A flat cable has to get from the top of a fixed beam down to a slide that moves under it. This part rides on the moving shuttle and leads the cable round the beam's edge. Sizes are from the shuttle's side face (outward) and underside (up).

- Shuttle: two M2.5 threads in the side face, 2.5 and 7.5 mm up, 19 mm along from a pinion's axis. The pinion's radius is 13.6 mm.
- Beam: edge 5.5 mm out, underside 23 mm up, top 31 mm up. A rack under it, 0.5 to 4.5 mm out, hangs down to 18.5 mm.
- Cable: 2.8 × 0.7 mm, plugs fitted, held on edge 1.5 mm inward of the side face, 34.5 mm up.
- A leaf spring is screwed to the face away from the pinion, 8.25 mm out and 14.5 mm up, and pulls with 2 N.
- A cover lies 40 mm up.
- Travel is 275 mm, without contact.
- 200 needed yearly.

The post is a hook that reaches round the beam without touching it. A foot bolts to the shuttle and ends 0.7 mm below the rack. A riser 4.5 mm thick passes the beam's edge with 1.5 mm to spare, and an arm comes back over the top with a gap of 0.6 mm.

The cable already has its plugs, so it can't be threaded. It is pressed edgewise into a slit 0.7 mm wide, the cable's own thickness, which is open at the top.

The post measures 8 mm along the travel. Centred on its screws, it clears the pinion's tips by 1.4 mm. The holes run right through the foot, so both screws go in from the open side. The spring's screw cuts its own thread in a 1.7 mm hole.

With only a 2 N pull to bear, nylon is strong enough and light. A hook with holes in two directions and a fine slit would need a mould with slides; at 200 a year, printing in PA12 avoids that.

CAD program (OpenSCAD, mm):

```openscad
// Shuttle post. The shuttle's side face lies at x = 11.5 and its underside at z = 13;
// y runs along the travel, from the pinion's axis.

$fn = 96;

RAIL_12_TOP = 13;
RAIL_9H_TOP = 10;
WEB = 6;
BLOCK_FACE = WEB / 2 + RAIL_9H_TOP;
SHUTTLE_X = [-38, 11.5];
SHUTTLE_T = 10;
SHUTTLE_TOP = BLOCK_FACE + SHUTTLE_T;
BEAM_Z = SHUTTLE_TOP + RAIL_12_TOP;
BEAM_T = 8;
BEAM_X = [-36, 17];
BEAM_TOP = BEAM_Z + BEAM_T;
RACK = [4, 306, 4.3];
RACK_SHIM = 0.2;
RUNNING = 0.7;
CABLE = [2.8, 0.7];
CABLE_X = 19.75;
POST_Y = [-23, -15];
POST_X = 23;
POST_SCREWS = [[-19, 15.5], [-19, 20.5]];
POST_TOP = [10, 47.5];
LEAF_Z = 27.5;
eps = 0.01;

top = BEAM_Z - RACK[2] - RACK_SHIM - RUNNING;
roof = POST_TOP[1] + 2.2;

// The post seen from the front, x across and z up.
module profile() {
    neck = BEAM_X[1] + 1.5;
    arm = BEAM_TOP + 0.6;
    slot = POST_TOP[1] - CABLE[0] / 2;

    difference() {
        polygon([
            [SHUTTLE_X[1], BLOCK_FACE],
            [POST_X, BLOCK_FACE],
            [POST_X, roof],
            [POST_TOP[0] - 3, roof],
            [POST_TOP[0] - 3, arm],
            [neck, arm],
            [neck, top],
            [SHUTTLE_X[1], top]
        ]);
        translate([POST_TOP[0] - CABLE[1] / 2, slot])
            square([CABLE[1], roof - slot + eps]);
    }
}

module post() {
    width = POST_Y[1] - POST_Y[0];

    difference() {
        translate([0, POST_Y[1], 0])
            rotate([90, 0, 0])
                linear_extrude(width)
                    profile();

        // Screw holes along x
        for (p = POST_SCREWS)
            translate([SHUTTLE_X[1] - eps, p[0], p[1]])
                rotate([0, 90, 0])
                    cylinder(d = 2.9, h = POST_X - SHUTTLE_X[1] + 2 * eps);

        // Leaf hole along y
        translate([CABLE_X, POST_Y[1] + eps, LEAF_Z])
            rotate([90, 0, 0])
                cylinder(d = 1.7, h = width + 2 * eps);
    }
}

post();
```
